Two lithium cells and a small circuit board keep a robot's encoders counting when power is off. They sit behind a hatch in the cast base and should come out with it, so that a cell can be changed on the bench side.

Seen from inside, with the datum midway between board and cells:
- Board, 50 by 52 mm, centred at x = +44. It stands on four M3 spacers at 42 by 44 mm with 5 mm male threads.
- Cells, held by one saddle clip with two M4 screws at x = −44, y = ±24.
- Window in the casting: x ±72, y −37 to +32.
- Fixing threads in the casting: M4 at x ±79, y −35.5 and +38, through a foam gasket with steel spacer rings.
- The plate below ends at y = −43.5.

Grinding dust must stay out. Yearly need: 400.

Everything mounts on the inner face of one flat plate, so undoing four screws brings out the cells and board together.

I use 5 mm mild steel, laser-cut, then drilled and tapped in a jig and zinc-plated. At 5 mm the plate itself holds the threads: the M3 spacers get ten turns and the clip's M4 screws seven. These threads go right through, but the spacers' 5 mm studs fill their holes, and so do the clip screws, so no dust path is left open.

The outline is 172 by 87.5 mm. It covers the window on all sides for the gasket, puts the edge 7 mm outside the fixing holes, and leaves 1 mm to the plate below. The four corner holes are 4.5 mm for M4. Apart from the threads, nothing else is cut into it, which keeps the seal simple.

CAD program (FreeCAD, mm):

```python
"""Battery plate. A hatch that brings the cells and their board out with it.

Drawn as seen from outside: z = 0 is the inner face, x runs opposite to the brief's, and the brief's datum lies at (0, 37).
"""

import FreeCAD as App
import Part
from FreeCAD import Vector

CLEAR = {3: 3.4, 4: 4.5, 5: 5.5, 6: 6.6, 8: 9, 10: 11}
PANEL_WIDE = 172
PANEL_T = 5
PANEL_EDGE = 7
BATTERY_PANEL = (-5.5, 82)
BOARD_AT = (44, 37)
BOARD_SCREWS = (42, 44)
CELL_AT = (-44, 37)
CLIP_SCREWS = 48
CLIP_SPOTS = [(CELL_AT[0], CELL_AT[1] + side * CLIP_SCREWS / 2) for side in (1, -1)]


def corners(size, at=(0, 0)):
    return [(at[0] + i * size[0] / 2, at[1] + j * size[1] / 2) for i, j in ((1, 1), (-1, 1), (-1, -1), (1, -1))]


def seen(spots):
    """Points of one plane in the coordinates of a parallel one."""
    return [(-x, y) for x, y in spots]


def drilled(d, spots):
    return [Part.makeCylinder(d / 2, PANEL_T + 2, Vector(x, y, -1)) for x, y in spots]


def panel_screws(edges):
    return corners((PANEL_WIDE - 2 * PANEL_EDGE, edges[1] - edges[0] - 2 * PANEL_EDGE), (0, sum(edges) / 2))


def panel(edges, thickness):
    plate = Part.makeBox(PANEL_WIDE, edges[1] - edges[0], thickness, Vector(-PANEL_WIDE / 2, edges[0], 0))
    upright = [e for e in plate.Edges if e.BoundBox.ZLength > thickness / 2]
    return plate.makeFillet(2, upright)


holes = drilled(CLEAR[4], panel_screws(BATTERY_PANEL))
# threads
for d, spots in ((4, CLIP_SPOTS), (3, corners(BOARD_SCREWS, BOARD_AT))):
    holes += drilled(d, seen(spots))

result = panel(BATTERY_PANEL, PANEL_T).cut(holes)
Part.show(result)
```
